Receives the monitoring plug of a battery module from above. Datum: middle of the contact field at the plug's lower end; x forward, z up; mm.

- Plug: 36 x 11.5, 14 over a central step 12 wide at the front, 12 deep, 75 N to push home. Its latch, up to 6 wide, hooks 1 deep under an edge at z 9.5 in front. Its lower end is grooved to take walls 1 thick and 3 high between and round the contacts.
- Contacts: 22 flat pins, 1 x 0.6, two rows of eleven at 3 pitch, pressed in from below; barbs 1.3 wide, shoulder at z -2.
- Behind: a circuit board with its face at x -16, on a plastic wall whose far side is at x -22. Holes 4 through both at y ±21, z -2.
- Around: a fixed liner, from x -12.5 forward, inside y ±19.8, floor at z -8.5, roof at z 12.3 from there to x -6.5, front at x 7.2 (9.7 over y ±7.8). It can take the plug's push.
- Flame-retardant.

The plug pushes down 16 mm in front of the board, so I limit what the board has to carry. Two side rails, 2 mm thick, reach back to it and down to within 0.3 mm of the liner's floor, which stops them when the plug is pushed.

The rails end in feet with 3.8 mm pegs, staked through board and wall together. All of it is one moulding in glass-filled V0 PBT.

The room for the plug is 36.3 x 11.7 mm at its floor and 14.2 mm over the step. It widens upward by 0.5° of draft, with a bevelled mouth. The latch hooks under a lip 6 mm wide; a window through the floor lets the tool form its square underside without a slide.

Pin slots of 1 x 0.6 mm go through a 2 mm floor, so each barb bites 0.15 mm. A grid of walls 3 mm high parts the contacts.

CAD program (FreeCAD, mm):

```python
"""Socket. About the middle of its floor, open upward. The feet of two rails are staked through board and frame; the liner stops the rails as the plug is pushed or pulled."""

import math
import FreeCAD as App
import Part
from FreeCAD import Vector

PLAY = 0.2
LEAD_IN = 0.6
SIDES = (-1, 1)
BAR_T = 4
BAR_FACE = -9
BAR_BACK = BAR_FACE - BAR_T
DRAFT, SKIN, FRAME_WALL, WEB = 0.5, 1.5, 2, 1.2
PEG_D = 3.8
HEAD_D = 5.6
HEAD_H = 1
FRAME_X = BAR_BACK - FRAME_WALL
LINER_FOOT = 75.5
SOCKET_W, SOCKET_D, SOCKET_DEPTH, STEP_W, STEP_D = 36, 11.5, 12, 12, 2.5  # face of the 2 x 11 plug
SOCKET_X, SOCKET_Z, GRID_WALL, GRID_H = 7, 85.5, 1, 3
CATCH_W, CATCH_D, CATCH_Z = 6, 1, 9.5  # the lip under which the plug's latch hooks
SOCKET_FLOOR, SOCKET_PLAY, RAIL_W, FOOT_W = 2, 0.3, 2, 7
STEP_X = (SOCKET_D + PLAY) / 2 + STEP_D
SOCKET_PEGS = [(side * 21, SOCKET_Z - SOCKET_FLOOR) for side in SIDES]
LINER_Z = LINER_FOOT + SKIN
PIN_W = 1
PIN_PITCH = 3
PIN_COLUMNS = 11
PIN_T = 0.6
PIN_ROWS = [(SOCKET_X - PIN_PITCH / 2, 81.5), (SOCKET_X + PIN_PITCH / 2, 79)]  # x of the contact from the end plate's face, z of its tail from the module's underside; the socket's datum is at SOCKET_X, SOCKET_Z


def about(middle, size):
    return middle - size / 2, middle + size / 2


def on(side, span):
    return side * span[0], side * span[1]


def block(along, u, v, draft=0):
    """The rectangle u by v, extruded from along[0] to along[1] and narrowing by the draft on its way."""
    length = along[1] - along[0]
    inset = abs(length) * math.tan(math.radians(draft))
    x, z = abs(u[1] - u[0]) / 2, abs(v[1] - v[0]) / 2
    prism = Part.makeWedge(-x, 0, -z, -z + inset, -x + inset,
                           x, abs(length), z, z - inset, x - inset)
    prism.Placement = App.Placement(Vector(sum(u) / 2, sum(v) / 2, along[0]),
                                    App.Rotation(Vector(1, 0, 0), math.copysign(90, length)))
    return prism


def mouth(face, depth, u, v):
    """A lead-in of 45 degrees round the opening u by v, which runs out inside the opening."""
    u, v = (about(sum(span) / 2, span[1] - span[0] + 2 * abs(depth)) for span in (u, v))
    return block((face, face + depth + math.copysign(PLAY, depth)), u, v, 45)


def pegs(places, root, top, staked):
    """Pegs along x through a piece whose face is at top. As moulded, the head's plastic is a point that finds the hole."""
    solids = []
    along = Vector(1, 0, 0)
    for y, z in places:
        peg = Part.makeCylinder(PEG_D / 2, top - root, Vector(root, y, z), along)
        if staked:
            head = Part.makeCylinder(HEAD_D / 2, HEAD_H, Vector(top, y, z), along)
        else:
            head = Part.makeCone(PEG_D / 2, PEG_D / 4, 12 / 7 * HEAD_H * (HEAD_D / PEG_D) ** 2, Vector(top, y, z), along)
        solids.append(peg.fuse(head))
    return solids


def catch_window():
    """Through the socket's floor, up to the underside of the catch."""
    return block((-SOCKET_FLOOR, CATCH_Z), (STEP_X - STEP_D, STEP_X + PLAY), about(0, CATCH_W + 2 * PLAY), DRAFT)


staked = True

back, front, top = BAR_FACE - SOCKET_X, SOCKET_D / 2 + WEB, (-SOCKET_FLOOR, SOCKET_DEPTH)
rail = (SOCKET_W / 2 + WEB - RAIL_W, SOCKET_W / 2 + WEB)
contacts = [((row - (len(PIN_ROWS) - 1) / 2) * PIN_PITCH, (column - (PIN_COLUMNS - 1) / 2) * PIN_PITCH)
            for row in range(len(PIN_ROWS)) for column in range(PIN_COLUMNS)]

socket = block(top, (-front, front), about(0, SOCKET_W + 2 * WEB), DRAFT)
pieces = [block(top, (0, front + STEP_D), about(0, STEP_W + 2 * WEB), DRAFT)]
for side in SIDES:
    pieces.append(block(top, (back, 0), on(side, rail), DRAFT))
    pieces.append(block((-SOCKET_FLOOR, LINER_Z + SOCKET_PLAY - SOCKET_Z), (back, front), on(side, rail), DRAFT))
for y, _ in SOCKET_PEGS:
    for z in about(-SOCKET_FLOOR, 2 * FOOT_W - RAIL_W):
        pieces.append(block((-SOCKET_FLOOR, z), (back, back + RAIL_W), about(y, FOOT_W), DRAFT))
turned = App.Placement(Vector(back, 0, -SOCKET_Z), App.Rotation(Vector(0, 0, 1), 180))
for peg in pegs(SOCKET_PEGS, -RAIL_W / 2, BAR_FACE - FRAME_X, staked):
    pieces.append(peg.transformed(turned.toMatrix()))
for piece in pieces:
    socket = socket.fuse(piece).removeSplitter()

for room in ((about(0, SOCKET_D + PLAY), about(0, SOCKET_W + SOCKET_PLAY)), ((0, STEP_X), about(0, STEP_W + PLAY))):
    socket = socket.cut(block((0, SOCKET_DEPTH), *room, -DRAFT))  # the plug has its play at the floor; the room widens upward
    socket = socket.cut(mouth(SOCKET_DEPTH, -LEAD_IN, *room)).removeSplitter()

# a grid of low walls parts the contacts
grid = block((0, GRID_H), about(0, len(PIN_ROWS) * PIN_PITCH + GRID_WALL), about(0, PIN_COLUMNS * PIN_PITCH + GRID_WALL))
for x, y in contacts:
    grid = grid.cut(block((0, GRID_H), about(x, PIN_PITCH - GRID_WALL), about(y, PIN_PITCH - GRID_WALL)))
socket = socket.fuse(grid).removeSplitter()
for x, y in contacts:
    socket = socket.cut(block((0, -SOCKET_FLOOR), about(x, PIN_W), about(y, PIN_T)))

# the catch has a ramp above and a square face below
profile = [(STEP_X + PLAY, CATCH_Z), (STEP_X + PLAY, SOCKET_DEPTH - LEAD_IN + PLAY),
           (STEP_X - CATCH_D, CATCH_Z + CATCH_D / 2), (STEP_X - CATCH_D, CATCH_Z)]
points = [Vector(x, -CATCH_W / 2, z) for x, z in profile]
catch = Part.Face(Part.makePolygon(points + points[:1])).extrude(Vector(0, CATCH_W, 0))
socket = socket.fuse(catch).removeSplitter()
socket = socket.cut(catch_window()).removeSplitter()

result = socket
Part.show(result)
```
